Three axes of a wafer prober find their zero with inductive sensors. Each sensor needs a holder that keeps it square in front of its moving steel or aluminium target.

- **Sensor:** M8 x 1 thread, 35 mm long, 14 g, with two lock nuts 13 mm across flats and 4 mm thick.
- **Position:** sensor axis parallel to the seat and 39 mm off it. The gap to the target is set at assembly, nominally to 1 mm.
- **Seat:** flat, with two M4 threaded holes 24 mm back from the target's face, 9 mm to each side of the sensor axis.
- **Obstacle:** at two of the seats a bumper fills the first 10 mm back from the target's face, up to 27 mm above the seat. A width of 80 mm is free behind it.
- **Attitude:** two seats face up, one faces down.
- **Load:** only the sensor and its light cable.
- **Surroundings:** clean room, 20 to 30 °C; no rust or loose burrs.
- **Quantity:** 600 a year, all alike.

The sensor weighs only 0.014 x 9.81 = 0.14 N, so a plain L of 2 mm sheet will do, without a gusset. At 600 a year, laser cutting and one fold need no tool of their own. The steel is DC01, tumbled to take off burrs and zinc plated against rust.

- **Upright:** its front stands 13 mm ahead of the screw holes, so 11 mm from the target. That leaves 1 mm to the bumper. The sensor reaches forward over the bumper, and the front nut's corners clear it by 39 - 7.5 - 27 = 4.5 mm.
- **Sensor hole:** 8.4 mm and plain, so the thread slides through and the two nuts set the gap. The sheet ends 9 mm above the axis, which backs the whole nut.
- **Foot:** 32 x 19 mm, with two 4.5 mm holes 18 mm apart. At that spacing a hex key passes on either side of the fitted sensor.
- **Hanging seat:** the same piece, turned over, serves there too.

The part in build123d (millimetres):

```python
"""Sensor bracket. The seat is at z = 0; y = 0 is the upright's front, 11 mm behind the target's face, and y runs away from the target."""

from functools import cache
from itertools import pairwise
from build123d import *

UP = (0, 0, 1)
RIGHT = (1, 0, 0)
FRONT = (0, 1, 0)
CUT = Mode.SUBTRACT
BOTH = (-1, 1)
CLEARANCE = {2.5: 2.9, 3: 3.4, 4: 4.5, 5: 5.5, 6: 6.6, 8: 9, 10: 11}
SHEET = 1.5
SENSOR_D = 8


def around(half, middle=0):
    return middle - half, middle + half


SENSOR_BRACKET, SENSOR_RISE, SENSOR_SHEET = (32, 19), 39, 2
BRACKET_HOLES = [(i * 9, 13, SENSOR_SHEET) for i in BOTH]


def discs(d, centres=((0, 0),), bore=0):
    with BuildSketch(mode=Mode.PRIVATE) as sketch:
        with Locations(*(c[:2] for c in centres)):
            Circle(d / 2)
            if bore:
                Circle(bore / 2, mode=CUT)
    return sketch.sketch


def folded(points, thickness=SHEET):
    """Sheet seen along its bends. One face follows the points, the metal lies to their left, and the inside radius is one thickness."""
    face = [Vector(p) for p in points]
    ways = [(b - a).normalized() for a, b in pairwise(face)]
    lefts = [Vector(-way.Y, way.X) for way in ways]
    mitres = [lefts[0], *((a + b) / (1 + a.dot(b)) for a, b in pairwise(lefts)), lefts[-1]]
    back = [point + mitre * thickness for point, mitre in zip(face, mitres)]
    outside = [a.cross(b).Z > 0 for a, b in pairwise(ways)]
    with BuildSketch(mode=Mode.PRIVATE) as sketch:
        Polygon(*face, *reversed(back), align=None)
        for on_face, on_back, out in zip(face[1:], back[1:], outside):
            for corner, radius in zip((on_face, on_back), (2, 1) if out else (1, 2)):
                fillet(sketch.vertices().sort_by_distance(corner)[0], radius * thickness)
    return sketch.sketch


def pad(sketch, span, axis="z", mode=Mode.ADD):
    """Extrudes a sketch between two stations of an axis. The sketch lies in x y, in x z or in y z."""
    plane, way = {"x": (Plane.YZ, RIGHT), "y": (Plane.XZ, FRONT), "z": (Plane.XY, UP)}[axis]
    start = Pos(Vector(way) * min(span)) * plane.location * sketch
    add(extrude(start, max(span) - min(span), dir=way, mode=Mode.PRIVATE), mode=mode)


def pocket(sketch, span, axis="z"):
    pad(sketch, span, axis, CUT)


@cache
def make_sensor_bracket():
    width, foot = SENSOR_BRACKET
    with BuildPart() as bracket:
        pad(folded([(0, SENSOR_RISE + 9), (0, 0), (foot, 0)], SENSOR_SHEET), around(width / 2), "x")
        pocket(discs(SENSOR_D + 0.4, [(0, SENSOR_RISE)]), (0, SENSOR_SHEET), "y")
        pocket(discs(CLEARANCE[4], BRACKET_HOLES), (0, SENSOR_SHEET))
    return bracket.part


result = make_sensor_bracket()
```
